This is the turntable between the fixed base and the tower of a desktop arm. It turns 180° and carries everything above it. Heights run from its sliding underside, z = 0, on the turning axis.

Below: a greased flat ring, radius 29 to 31.5 mm, at z = 0, with a spigot inside it from radius 27.5 to 29, rising to z = 1.2. The drum under it is 68 mm across.

The servo's double horn lies along x with its upper face at z = 2.8. It has a 7.2 mm hub and arms 1.5 mm thick, 5.4 mm wide at the root and 3.2 at the tip, reaching 16 mm. Tapping screws, 1.4 × 5 mm, come up through its holes at x = ±14. An M2 screw goes down through the centre into the shaft.

Above: the tower's foot, 38 mm in x and 56 in y, flat at z = 4.6. It has M3 screws at (13, −17) and (−13, 17), and round sockets, 5.4 mm wide and 2.6 deep, at x = ±14. A recess in its middle, 4.6 mm wide and 2.2 deep, clears the head of the M2 screw, which stands 1.6 mm high on the disc.

Loads: 0.145 N m tipping, 2.8 N pull at the shaft, 0.18 N m at stall. The tower must come off for repair. 150 a year.

The underside has to slide, so I print the disc flat in PLA and let the smooth bed face be the bearing. It is 70 mm across, which covers the ring and the drum. The groove for the spigot has 0.3 mm of play and a gabled roof that prints without support.

The horn sits in a pocket 2.8 mm deep with 0.15 mm of play all round. The play keeps the walls off the horn, so the two tapping screws carry the torque: at stall 0.18 / (2 × 0.014) = 6.4 N each, which is little for them. The walls only catch the horn if the screws give. The pocket leaves only 1.8 mm of plastic over the horn, too little for the tapping screws, which reach 3.5 mm past it. Two studs, 5 mm wide and 2.2 mm high, stand over the screws and give them 4 mm. They also fit the tower's sockets and locate it.

Two ledges, 3 mm high and 31 mm long, hold the foot in x with 0.2 mm of play a side. Because the tower has to come off again, its M3 screws go into brass heat-set inserts rather than into the plastic.

CAD program (CadQuery, mm):

```python
"""Disc."""

import math
import cadquery as cq

LEVER_PILOT = 1.1
INSERT_D = 4
M2_HOLE = 2.4
LEAD_IN = 0.4  # chamfer at edges and at the pocket's mouth
LAYER = 0.2  # of the print
HORN_TOP = 15
HORN_HUB_D, HORN_ROOT_W, HORN_TIP_W, HORN_REACH = 7.2, 5.4, 3.2, 16
HORN_HOLES = (6, 8, 10, 12, 14)
HORN_PLAY = 0.15  # of a pocket, round its horn
DRUM_H = 30
FLANGE_T = 4
WOOD_HEAD_H = 3.4
WOOD_L = 16
BENCH_Z = WOOD_L - WOOD_HEAD_H - FLANGE_T  # the bench top, over the tips of the base's wood screws; DISC_Z and BASE_SERVO_Z count from those tips too, not from the disc's underside
PEDESTAL_H = 18.8  # over an open floor: it takes the tallest MG90S case, 18.5 under the ears
RING_BORE = 55
SPIGOT_D, SPIGOT_H, SPIGOT_PLAY = 58, 1.2, 0.3  # on the ring; it centres the disc
DISC_D, DISC_T, DISC_GAP = 70, 4.6, 1
DISC_Z = BENCH_Z + DRUM_H + DISC_GAP
LEDGE_W, LEDGE_L, LEDGE_H, LEDGE_DRAFT, LEDGE_R, LEDGE_PLAY = 5.5, 31, 3, 28, 1.2, 0.2
TOWER_SCREWS = ((13, -17), (-13, 17))  # a driver reaches them past the fitted arm
STUD_D, STUD_H = 5, 2.2  # they take the double horn's screws, and locate the tower
STUDS = [(way * HORN_HOLES[-1], 0) for way in (-1, 1)]
BASE_SERVO_Z = BENCH_Z + PEDESTAL_H
DISC_POCKET = BASE_SERVO_Z + HORN_TOP - DISC_Z
TOWER_W = 38
UP = (True, True, False)


def polar(length, angle, start=(0, 0)):
    return (start[0] + length * math.cos(math.radians(angle)), start[1] + length * math.sin(math.radians(angle)))


def horn_outline(play=0.0):
    """A double servo horn seen along its shaft, arms along x."""
    hub, root, tip = HORN_HUB_D / 2 + play, HORN_ROOT_W / 2 + play, HORN_TIP_W / 2 + play
    reach = HORN_REACH - HORN_TIP_W / 2
    off = math.degrees(math.acos((root - tip) / reach))
    meet = off - math.degrees(math.acos(root / hub))  # where a flank leaves the hub
    return (
        cq.Workplane("XY")
        .moveTo(*polar(hub, -meet))
        .lineTo(*polar(tip, -off, (reach, 0)))
        .threePointArc((reach + tip, 0), polar(tip, off, (reach, 0)))
        .lineTo(*polar(hub, meet))
        .threePointArc((0, hub), polar(-hub, -meet))
        .lineTo(*polar(-tip, -off, (-reach, 0)))
        .threePointArc((-reach - tip, 0), polar(-tip, off, (-reach, 0)))
        .lineTo(*polar(-hub, meet))
        .threePointArc((0, -hub), polar(hub, -meet))
        .close()
    )


def horn_pocket(depth):
    """From z = 0 up, with a lead-in."""
    lead_in = horn_outline(HORN_PLAY + LEAD_IN).extrude(LEAD_IN + 0.1, taper=45)
    return horn_outline(HORN_PLAY).extrude(depth).union(lead_in)


def bridge_steps(span, d):
    """Two layers above z = 0 that let a hole of d print over a pocket: a slot across the pocket's span (along y), then a square."""
    return (
        cq.Workplane("XY")
        .box(d, span, LAYER, centered=UP)
        .union(cq.Workplane("XY").box(d, d, 2 * LAYER, centered=UP))
    )


def holes(points, d):
    """Pins that cut right through the disc."""
    return cq.Workplane("XY").pushPoints(points).circle(d / 2).extrude(DISC_T + LEDGE_H)


disc = cq.Workplane("XY").circle(DISC_D / 2).extrude(DISC_T).edges("%CIRCLE").chamfer(LEAD_IN)

# Two ledges take the tower between them
ledges = (
    cq.Workplane("XY", origin=(0, 0, DISC_T))
    .rect(TOWER_W + 2 * (LEDGE_PLAY + LEDGE_W), LEDGE_L)
    .extrude(LEDGE_H, taper=LEDGE_DRAFT)
)
tower = cq.Workplane("XY", origin=(0, 0, DISC_T)).box(TOWER_W + 2 * LEDGE_PLAY, DISC_D, LEDGE_H, centered=UP)
disc = disc.union(ledges).edges(">Z").fillet(LEDGE_R).cut(tower)
# The chamfer runs on from the rounded corners along the ledges' whole inner rims
disc = disc.edges("%CIRCLE").edges(">Z").chamfer(LEAD_IN)

# Gabled groove for the base's spigot
inner, outer = RING_BORE / 2 - SPIGOT_PLAY, SPIGOT_D / 2 + SPIGOT_PLAY
groove = (
    cq.Workplane("XZ")
    .polyline([(inner, 0), (outer, 0), (outer, SPIGOT_H), ((inner + outer) / 2, SPIGOT_H + (outer - inner) / 2), (inner, SPIGOT_H)])
    .close()
    .revolve(360, (0, 0), (0, 1))
)
disc = disc.cut(groove)

# Pocket for the double horn, and two studs over the tips of its arms
studs = cq.Workplane("XY", origin=(0, 0, DISC_T)).pushPoints(STUDS).circle(STUD_D / 2).extrude(STUD_H)
disc = (
    disc.union(studs)
    .cut(horn_pocket(DISC_POCKET))
    .cut(holes([(0, 0)], M2_HOLE))
    .cut(bridge_steps(HORN_HUB_D + 2 * HORN_PLAY, M2_HOLE).translate((0, 0, DISC_POCKET)))
    .cut(holes(STUDS, LEVER_PILOT))
)

# Holes for the tower's heat-set inserts
disc = disc.cut(holes(TOWER_SCREWS, INSERT_D))

result = disc
```
